Output gear with shaft for a light helicopter servo; 20,000 a year. Heights in mm from its foot.
- Load: 1.35 N m at stall, with 180 N sideways on the horn at 18.
- Two 6x10x3 bearings. The lower sits inside the foot, at 0 to 3, on a fixed post. The upper, at 8.4 to 11.4, sits in the case; allow 0.2 end float.
- Driver: 10 teeth, module 0.5, 20 degrees, shift +0.4, centres 10.75, toothed from 1.55 to 6.05. Above it on its axis is a wheel 14.5 across. The case wall is 8.75 from our axis.
- Horn: 25-tooth V spline, 5.9 over 5.3, from 13 to 16.8, M3 screw.
- A sensor coupler, 5.05x3x2.2, is pressed in above the lower bearing by its round ends, 1.675 in radius. Its sides must stay free.
- Stops: fixed shoulders from height 6 up, radius 5.1 to 9.4, allowing 95 degrees each way.

Shaft and wheel are one piece of 7075-T6, so no joint between them can slip, and the mass stays low. The blank is turned and milled, the teeth are hobbed and the spline is broached.

The centres give 33 teeth with a shift of -0.4. At 17.1 mm across they clear the wall by 0.2 mm. Tooth force is 1.35 N m / 8.25 mm = 164 N on a 4 mm face, an estimated 280 MPa at the root. The flanks will wear before anything else does.

A 12 mm skirt holds the lower bearing with a 1 mm wall. The upper journal is 5.985 mm, and a 6.5 mm collar under it sets the float. The broach runs out in a 5.2 mm neck. There 180 N x 5.6 mm and the torque make about 125 MPa round the M3 hole, far below yield.

The stop lug reaches 7.3 mm radius, 2.4 mm wide, with a 2.5 mm root blend.

The part in CadQuery (millimetres):

```python
"""Output gear, built with its foot at z = 0. Constants that end in _Z are heights above the servo's underside, where the foot is at 24.2."""

from math import acos, cos, pi, radians, sin, tan
import cadquery as cq


class Teeth:
    def __init__(self, module, count, shift, backlash):
        self.module = module
        self.count = count
        self.shift = shift
        self.backlash = backlash  # comes off each tooth

    @property
    def tip_d(self):
        return self.module * (self.count + 2 + 2 * self.shift)

    @property
    def root_d(self):
        return self.module * (self.count - 2.5 + 2 * self.shift)


OUTPUT_WHEEL = Teeth(0.5, 33, -0.4, 0.02)
PRESSURE_ANGLE = 20
SLIP = 0.015  # journal and post in their inner rings
END_FLOAT = 0.2
LEAD_IN = 0.2
CEILING_Z = 32.6
OUTPUT_Z, SKIRT_D, SKIRT_H, OUTPUT_T, COLLAR_D = 24.2, 12, 1.6, 4, 6.5
BEARING_BORE, BEARING_D, BEARING_W = 6, 10, 3  # MR106ZZ
LOWER_SEAT_D = BEARING_D - 0.01
RELIEF_D, RELIEF_H = 8.5, 0.2  # clears the lower bearing's inner ring
KEY_L, KEY_W, KEY_H = 5, 3.3, 2.2  # the coupler's pocket
LUG_R, LUG_W, LUG_H, LUG_ROOT_R = 7.3, 2.4, 2.3, 2.5  # the stop lug
RUN_OUT_D, RUN_OUT_L = 5.2, 0.6
HORN_THREAD = 3
HORN_TAP_L = 5.6
HORN_TAP_DRILL, HORN_DRILL_L, HORN_DRILL_POINT = 2.5, 7, 0.45
SPLINE_TEETH, SPLINE_D, SPLINE_ROOT_D, SPLINE_LAND = 25, 5.9, 5.3, 2  # crest and root are so many degrees wide
SPLINE_Z, SHAFT_TOP_Z, SPLINE_CHAMFER = 37.2, 41, 0.4
COLLAR_Z = CEILING_Z - END_FLOAT
KEY_Z = OUTPUT_Z + BEARING_W + RELIEF_H
JOURNAL_D = BEARING_BORE - SLIP


def tooth_outline(teeth):
    """Involute teeth, radial under the base circle; the first one lies on +X."""
    m, angle = teeth.module, radians(PRESSURE_ANGLE)
    tip, root = teeth.tip_d / 2, teeth.root_d / 2
    base = m * teeth.count / 2 * cos(angle)
    middle_r = (base + tip) / 2
    thickness = m * (pi / 2 + 2 * teeth.shift * tan(angle)) - teeth.backlash

    def flank(r, middle, side):
        pressure = acos(min(base / r, 1))
        turn = middle + side * (thickness / (m * teeth.count) + tan(angle) - angle - tan(pressure) + pressure)
        return r * cos(turn), r * sin(turn)

    pitch = 2 * pi / teeth.count
    outline = cq.Workplane("XY").moveTo(*flank(root, 0, -1))
    for k in range(teeth.count):
        a = k * pitch
        outline = (
            outline.lineTo(*flank(base, a, -1))
            .threePointArc(flank(middle_r, a, -1), flank(tip, a, -1))
            .threePointArc(flank(tip, a, 0), flank(tip, a, 1))
            .threePointArc(flank(middle_r, a, 1), flank(base, a, 1))
            .lineTo(*flank(root, a, 1))
            .threePointArc(flank(root, a + pitch / 2, 0), flank(root, a + pitch, -1))
        )
    return outline.close()


def spline_corners():
    """The first gap lies on +X."""
    pitch, half = 360 / SPLINE_TEETH, SPLINE_LAND / 2
    tooth = [(SPLINE_ROOT_D, half), (SPLINE_D, pitch / 2 - half), (SPLINE_D, pitch / 2 + half), (SPLINE_ROOT_D, pitch - half)]
    return [(d / 2 * cos(radians(k * pitch + turn)), d / 2 * sin(radians(k * pitch + turn)))
            for k in range(SPLINE_TEETH) for d, turn in tooth]


def stop_lug():
    """The output gear's collar with its stop lug, which points along +X."""
    return (
        cq.Workplane("XY")
        .circle(COLLAR_D / 2)
        .extrude(LUG_H)
        .union(cq.Workplane("XY").box(LUG_R + 1, LUG_W, LUG_H, centered=(False, True, False)))
        .edges("|Z")
        .edges("<X")
        .fillet(LUG_ROOT_R)
        .intersect(cq.Workplane("XY").circle(LUG_R).extrude(LUG_H))
    )


top, shoulder, spline = SHAFT_TOP_Z - OUTPUT_Z, COLLAR_Z - OUTPUT_Z, SPLINE_Z - OUTPUT_Z

gear = (
    cq.Workplane("XY")
    .circle(SKIRT_D / 2)
    .extrude(SKIRT_H)
    .union(tooth_outline(OUTPUT_WHEEL).extrude(OUTPUT_T).translate((0, 0, SKIRT_H)))
    .faces(">Z").workplane()
    .circle(COLLAR_D / 2)
    .extrude(shoulder - SKIRT_H - OUTPUT_T)
    .faces(">Z").workplane()
    .circle(JOURNAL_D / 2)
    .extrude(spline - RUN_OUT_L - shoulder)
    .faces(">Z").edges()
    .chamfer(LEAD_IN)
    .union(stop_lug().translate((0, 0, SKIRT_H + OUTPUT_T)))
    .faces(">Z").workplane()
    .circle(RUN_OUT_D / 2)
    .extrude(RUN_OUT_L)  # the spline's broach runs out in this neck
    .faces(">Z").workplane()
    .polyline(spline_corners())
    .close()
    .extrude(top - spline)
)

r = SPLINE_D / 2
gear = gear.cut(
    cq.Workplane("XZ")
    .polyline([(r - SPLINE_CHAMFER, top), (r + SPLINE_CHAMFER, top - 2 * SPLINE_CHAMFER), (r + SPLINE_CHAMFER, top)])
    .close()
    .revolve(360, (0, 0), (0, 1))
)

# Seat for the lower bearing, and the pocket for the coupler
gear = (
    gear.faces("<Z").workplane()
    .cboreHole(RELIEF_D, LOWER_SEAT_D, BEARING_W, KEY_Z - OUTPUT_Z)
    .faces("<Z").edges(cq.selectors.RadiusNthSelector(0))
    .chamfer(LEAD_IN)
    .cut(cq.Workplane("XY", origin=(0, 0, KEY_Z - OUTPUT_Z)).slot2D(KEY_L, KEY_W).extrude(KEY_H))
)

# Thread for the horn screw
gear = gear.cut(
    cq.Workplane("XZ")
    .polyline([
        (0, top),
        (HORN_THREAD / 2, top),
        (HORN_THREAD / 2, top - HORN_TAP_L),
        (HORN_TAP_DRILL / 2, top - HORN_TAP_L),
        (HORN_TAP_DRILL / 2, top - HORN_DRILL_L),
        (0, top - HORN_DRILL_L - HORN_DRILL_POINT),
    ])
    .close()
    .revolve(360, (0, 0), (0, 1))
)

result = gear
```
